A probe's mast is a tube, 101.6 mm outside with a 1.5 mm wall, that also works as a round waveguide for a 130 mm radio wave. Its foot must hold the mast and launch the wave into it.

Measure from the mounting face. The tube's lower end is 76 mm up, and the tube is bonded on with a 0.15 mm glue line. Below the foot is a 6 mm plate with four M4 threads evenly spaced on a 116 mm circle, the nearest two 45° to either side of the direction to the craft's axis. The antenna probe screws in from the side that faces the craft's axis, square to the mast, with an M6 thread. It wants to stand a quarter of the guide's wavelength above a closed metal floor.

Stays steady the mast higher up. If they take nothing, its instruments put 20 N·m on the foot. We build three a year.

The wave fixes the bore. A round guide passes its lowest mode up to 3.41 times its radius. A 76 mm bore would stop at 130 mm, which is the working wave itself. I bore 92 mm, which passes up to 157 mm. The wavelength inside is then 130 / √(1 - (130/157)²) = 232 mm, a quarter of it is 58, and the M6 thread sits 59 mm above the floor.

Floor, guide and flange are turned in one piece from 6061-T6, so no joint interrupts the currents round the probe. The floor is 6 mm thick. The guide's outside matches the mast at 101.6 mm, which leaves a 4.8 mm wall for the probe's thread.

Above 76 mm the outside drops to 98.3 mm for a 30 mm spigot inside the mast, with the glue line between.

The flange is 132 mm across, and its four 4.5 mm holes leave room for screw heads beside the guide. With the screws 82 mm apart, 20 N·m pulls each by about 120 N.

The part in CadQuery (millimetres):

```python
"""Mast socket. The waveguide's launcher: the probe stands across it, a quarter of the guide's wavelength over the floor."""

from math import sqrt
import cadquery as cq

GLUE_GAP = 0.15
PROBE_WALL = 6
GUIDE_R, PROBE_Z, LAUNCHER_H, MAST_LAP = 46, 59, 76, 30  # the mast's launcher carries TE11 up to a wavelength of 157
MAST_D = 101.6
MAST_WALL = 1.5
MAST_FOOT = 12
SOCKET_SCREW_R = 58

SOCKET_SCREWS = [(x * SOCKET_SCREW_R / sqrt(2), y * SOCKET_SCREW_R / sqrt(2)) for x in (-1, 1) for y in (-1, 1)]

r, flange, top = MAST_D / 2 - MAST_WALL - GLUE_GAP, MAST_FOOT / 2, LAUNCHER_H + MAST_LAP

body = (
    cq.Workplane("XZ")
    .polyline([(0, 0), (65.5, 0), (66, 0.5), (66, flange), (MAST_D / 2, flange), (MAST_D / 2, LAUNCHER_H), (r, LAUNCHER_H), (r, top - 1), (r - 1, top),
               (GUIDE_R, top), (GUIDE_R, flange), (0, flange)])
    .close()
    .revolve(360, (0, 0), (0, 1))
)
probe_hole = cq.Workplane("XZ", origin=(0, MAST_D / 2, flange + PROBE_Z)).circle(6 / 2).extrude(PROBE_WALL)
screw_holes = cq.Workplane("XY").pushPoints(SOCKET_SCREWS).circle(4.5 / 2).extrude(flange)

result = body.cut(probe_hole).cut(screw_holes)
```
